A tracked mower's side wall is 4 mm plate, folded outward at the bottom into a 78 mm wide foot that sits on the track beam. The track's load tries to bend the wall at that fold. This part braces the corner at three places a side.

Measured from the wall's outer face and the foot's top:
- The fold has an inside radius of 4 mm.
- The track's inner edge passes 17 mm from the wall, from about 80 mm up.
- At two of the three places a frame tube backs the wall from 158 to 188 mm up.
- Worst load: 1,490 N upward, 94 mm out from the wall's middle, shared by three.
- It works in mud and wet grass.
- 1,800 are needed a year.

The load gives 1,490 × 94 = 140 N m, or 47 N m for each gusset. I cut it from 8 mm S355 plate.

It is widest at the bottom, where it reaches 73 mm from the wall and leaves 5 mm of foot for the end weld. Higher up the track passes, so the profile narrows to a 12 mm rib and clears the track by 5 mm. The rib runs on to 183 mm, level with the frame tube, so at two of the places the bending passes into the tube and not into bare plate.

Together with a 50 mm strip of the wall, the 8 × 12 rib has a section modulus of about 490 mm³. That gives 95 MPa, and a shock of twice the load still leaves margin to 355.

The inner corner is cut off by 6 mm to clear the fold's radius. A 20 mm tab, 128 mm up, stands in a slot in the wall and holds the gusset for welding.

The model, in FreeCAD:

```python
"""Gusset."""

import math
import FreeCAD as App
import Part
from FreeCAD import Vector

PLATE_T = 4
FOOT_W = 78
TAB_L = 20
GUSSET_T = 8
GUSSET_RIB = 12
GUSSET_TOP = 335
GUSSET_TAB_Z = 280
BEAM_TOP = 148


def rounded(corners):
    """A face through corners (x, y) or (x, y, radius)."""
    points, edges, ends = [Vector(*c[:2]) for c in corners], [], []
    mids = []
    for k, corner in enumerate(corners):
        p, r = points[k], corner[2] if len(corner) > 2 else 0
        a, b = (points[k - 1] - p).normalize(), (points[(k + 1) % len(points)] - p).normalize()
        half = a.getAngle(b) / 2
        reach = r / math.tan(half)
        ends.append((p + a * reach, p + b * reach))
        mids.append(p + (a + b).normalize() * (r / math.sin(half) - r) if r else None)
    for k, (start, end) in enumerate(ends):
        if mids[k]:
            edges.append(Part.Arc(start, mids[k], end).toShape())
        edges.append(Part.LineSegment(end, ends[(k + 1) % len(ends)][0]).toShape())
    return Part.Face(Part.Wire(edges))


high = GUSSET_TOP - BEAM_TOP - PLATE_T
tab_y = GUSSET_TAB_Z - BEAM_TOP - PLATE_T
profile = rounded([
    (6, 0), (FOOT_W - 5, 0), (FOOT_W - 5, 6, 3), (GUSSET_RIB, 72, 30), (GUSSET_RIB, high, 8), (0, high),
    (0, tab_y + TAB_L / 2), (-PLATE_T, tab_y + TAB_L / 2), (-PLATE_T, tab_y - TAB_L / 2), (0, tab_y - TAB_L / 2),
    (0, 6),
])
profile.translate(Vector(0, 0, -GUSSET_T / 2))
gusset = profile.extrude(Vector(0, 0, GUSSET_T))

result = gusset
Part.show(result)
```
